- Shows where two door stops stand along a fence, to 1 mm, over 1,700 mm.
- Datum: the fence's centre line and the middle of its length. The fence is aluminium, 40 mm wide and 1,750 mm long, with a flat top.
- The stops slide on the centre line and reach 11 mm to each side. They are read from the front, against their ends.
- The rule lies on the top between the stops and the fence's front edge, 20 mm from the centre line.
- A flap on each stop passes 2.5 mm above the fence's top.
- Doors, hands and chipboard dust rub over it every day, and it gets wiped.
- It carries no load. 300 a year.

Only 9 mm of the fence's top is free in front of the stops, and daily rubbing would wear printed marks away. The rule is therefore a strip of stainless steel 304, 8 mm wide, with engraved marks. It needs no coating.

The laser engraves the ticks and figures and cuts the outline, without any tool made for the job. The strip is 1,710 mm long, 5 mm more than the scale at each end, and is glued on.

The strip stands 0.76 mm above the fence where hands wipe, and sharp edges and square corners would cut them. The four corners are therefore cut with a radius of 1 mm, and the upper edges are broken by 0.2 mm and the ticks and figures deburred before the strip is glued on.

Every millimetre has a tick 2.5 mm long, every fifth one of 4 mm and every tenth one of 6 mm, so the eye can count within each ten. The ticks start 0.8 mm from the rear edge, the one beside the stops, where the reading is taken.

Ticks alone would not show where a stop stands: one would have to count up to 85 equal ones, from a middle that nothing marks. Every 10 mm tick therefore has its distance from the middle engraved to its right in centimetres, 0 to 85 each way. The figures are 2.5 mm high and fit in the 4.7 mm between the shortest ticks and the front edge. They are made of straight strokes 0.25 mm wide. Two of them take 3.4 mm, and end 0.9 mm before the next 5 mm tick.

The ticks are 0.15 mm wide and, like the figures, 0.3 mm deep. The strip is 0.76 mm thick, which leaves 0.46 mm of steel under each tick and 1.7 mm of air under the flaps.

CAD program (build123d, mm):

```python
"""Rule. x = 0 is its front edge, 19.5 mm in front of the fence's centre line, and x points to the front.
y = 0 is the middle of the fence's length, z = 0 the fence's top."""

from build123d import *

RULE_W, RULE_L, RULE_T = 8, 1700, 0.76
RULE_END = 5
RULE_TICKS = {10: 6, 5: 4, 1: 2.5}  # every so many millimetres a tick of this length
TICK_EDGE, TICK_W, TICK_DEEP = 0.8, 0.15, 0.3
CORNER_R, EDGE = 1, 0.2  # hands wipe over the strip
FIGURE_W, FIGURE_H, STROKE = 1.4, 2.5, 0.25
FIGURE_X, FIGURE_Y = -2.45, (1.3, 3.3)  # middles of the first and second figure; y is from their tick
FIGURES = (  # the path of each, 0 to 9, through places numbered 0 to 2 across and 0 to 2 up
    "00 20 22 02 00", "00 20 10 12 02", "02 22 21 01 00 20", "02 22 21 01 21 20 00", "02 01 21 22 20",
    "22 02 01 21 20 00", "22 02 00 20 21 01", "02 22 20", "01 21 22 02 00 20 21", "21 01 02 22 20 00")


def block(x, y, z, mode=Mode.ADD):
    """A block between pairs of limits; one number is a width about the middle."""
    spans = [v if isinstance(v, tuple) else (-v / 2, v / 2) for v in (x, y, z)]
    with Locations(tuple((a + b) / 2 for a, b in spans)):
        Box(*(abs(b - a) for a, b in spans), mode=mode)


def figure(path):
    """A figure about its middle, to be read from the front."""
    places = [((1 - int(up)) * (FIGURE_H - STROKE) / 2, (int(across) - 1) * (FIGURE_W - STROKE) / 2) for across, up in path.split()]
    with BuildSketch() as strokes:
        for (x0, y0), (x1, y1) in zip(places, places[1:]):
            with Locations(((x0 + x1) / 2, (y0 + y1) / 2)):
                Rectangle(abs(x1 - x0) + STROKE, abs(y1 - y0) + STROKE)
    return strokes.sketch


figures = [figure(path) for path in FIGURES]

with BuildPart() as blank:  # the whole strip, before it is engraved
    block((-RULE_W, 0), RULE_L + 2 * RULE_END, (0, RULE_T))
    fillet(blank.edges().filter_by(Axis.Z), CORNER_R)
    chamfer(blank.faces().sort_by(Axis.Z)[-1].edges(), EDGE)


def rule_length(span, marks):
    """A length of the rule with a tick at each of these millimetres, and the centimetres from the middle at every tenth."""
    with BuildPart() as strip:
        block((-RULE_W, 0), span, (0, RULE_T))
        add(blank.part, mode=Mode.INTERSECT)
        with BuildSketch(Plane.XY.offset(RULE_T)):
            for m in marks:
                if m % 10 == 0:
                    for y, digit in zip(FIGURE_Y, str(abs(m) // 10)):
                        with Locations((FIGURE_X, m + y)):
                            add(figures[int(digit)])
            for step, tick in RULE_TICKS.items():
                with Locations(*[(TICK_EDGE + tick / 2 - RULE_W, m) for m in marks if m % step == 0]):
                    Rectangle(tick, TICK_W)
        extrude(amount=-TICK_DEEP, mode=Mode.SUBTRACT)
    return strip.part


length = RULE_L
piece = 50  # the rule is built in short lengths, each with its own figures

half = length // 2
first = rule_length((-half - RULE_END, piece - half - 0.5), range(-half, piece - half))
middle = [rule_length((y - 0.5, y + piece - 0.5), range(y, y + piece)) for y in range(piece - half, half, piece)]
last = rule_length((half - 0.5, half + RULE_END), [half])
with BuildPart() as rule:
    add([first, *middle, last])

result = rule.part
```
